- Carries one wheel of a small indoor robot on its gearmotor's shaft and turns it.
- Datum: the gearmotor's mounting face, distances outward along the shaft.
- Shaft: 6 mm diameter, ends at 22 mm; a flat 2.5 mm from the axis runs from 7 to 22 mm. A fixed boss, 12 mm across, ends at 6 mm.
- Wheel: bought, with a 12 mm hexagon socket 7 mm deep whose floor lies at 41 mm. The floor is 2.5 mm thick with a 4.5 mm hole, for an M4 x 12 screw over a 0.8 mm washer.
- The tyre's middle is at 36.5 mm and carries up to 39 N in driving, with up to 31 N sideways at the tyre's foot, 60 mm from the axis. When the robot's stop button is struck it carries about 130 N.
- Torque: 0.5 N·m continuous, 1.5 N·m at stall, both ways.
- The wheel comes off often; the hub stays on the shaft.
- Dry rooms. 800 a year.

The wheel wants a 12 mm hexagon, so I start from 12 mm hexagon bar in 6061 and leave its flats as they are. A lathe then does the rest: ends, bore and thread on one axis.

The hub is 34 mm long. It runs from the socket's floor back to 7 mm, which leaves 1 mm to the fixed boss. The 6 mm bore is 16.5 mm deep for 15 mm of shaft, so the shaft never bottoms. At the outer end an M4 thread 11 mm deep takes the wheel screw, which enters 8.7 mm.

An M3 set screw, 8 mm from the inner end, bears on the shaft's flat. The wall there is 3 mm, six threads. It stays clear of the socket, so the wheel can come off without touching it. At 1.5 N·m this small screw is the weak point: it needs locking compound and a stall test. The ends are chamfered so that the hexagon finds its socket.

CAD program (FreeCAD, mm):

```python
"""Wheel hub. z runs outward from its inner end, which lies 7 mm from the gearmotor's mounting face."""

import FreeCAD as App
import Part
from FreeCAD import Vector
from math import cos, radians, sin, sqrt, tan

TAP_DRILL = {1.6: 1.25, 2: 1.6, 2.5: 2.05, 3: 2.5, 4: 3.3}
LEAD_IN = 0.4
POINT = tan(radians(31))  # a 118 degree drill's point, per mm of radius
WHEEL_HEX = 12  # the 12 mm hexagon of model-car wheels
WHEEL_HUB_L, WHEEL_HUB_BORE, WHEEL_HUB_TAP, WHEEL_HUB_SCREW = 34, 16.5, 11, 8
SET_SCREW = (3, 4)
SHAFT_D = 6


def profile(*points):
    """A closed outline of (radius, z) points, ready to revolve about z."""
    corners = [Vector(x, 0, z) for x, z in points]
    return Part.Face(Part.makePolygon(corners + corners[:1]))


def hexagon(across):
    radius = across / sqrt(3)
    corners = [Vector(radius * cos(radians(60 * i)), radius * sin(radians(60 * i)), 0) for i in range(6)]
    return Part.Face(Part.makePolygon(corners + corners[:1]))


r, drilled, core = SHAFT_D / 2, SHAFT_D / 2 - 0.1, TAP_DRILL[4] / 2
corner, flat, floor = WHEEL_HEX / sqrt(3), WHEEL_HEX / 2 - 0.2, WHEEL_HUB_BORE + 1
hub = hexagon(WHEEL_HEX).extrude(Vector(0, 0, WHEEL_HUB_L))
turned = profile((r + LEAD_IN, 0), (flat, 0), (corner + 0.2, corner + 0.2 - flat), (corner + 0.2, WHEEL_HUB_L - corner - 0.2 + flat), (flat, WHEEL_HUB_L), (2.2, WHEEL_HUB_L), (2, WHEEL_HUB_L - 0.2),
                 (2, WHEEL_HUB_L - WHEEL_HUB_TAP), (core, WHEEL_HUB_L - WHEEL_HUB_TAP), (core, floor + (drilled - core) * POINT), (drilled, floor), (drilled, WHEEL_HUB_BORE), (r, WHEEL_HUB_BORE), (r, LEAD_IN))
hub = hub.common(turned.revolve(Vector(0, 0, 0), Vector(0, 0, 1), 360))
hub = hub.cut(Part.makeCylinder(SET_SCREW[0] / 2, WHEEL_HEX, Vector(0, 0, WHEEL_HUB_SCREW), Vector(0, 1, 0)))

result = hub
Part.show(result)
```
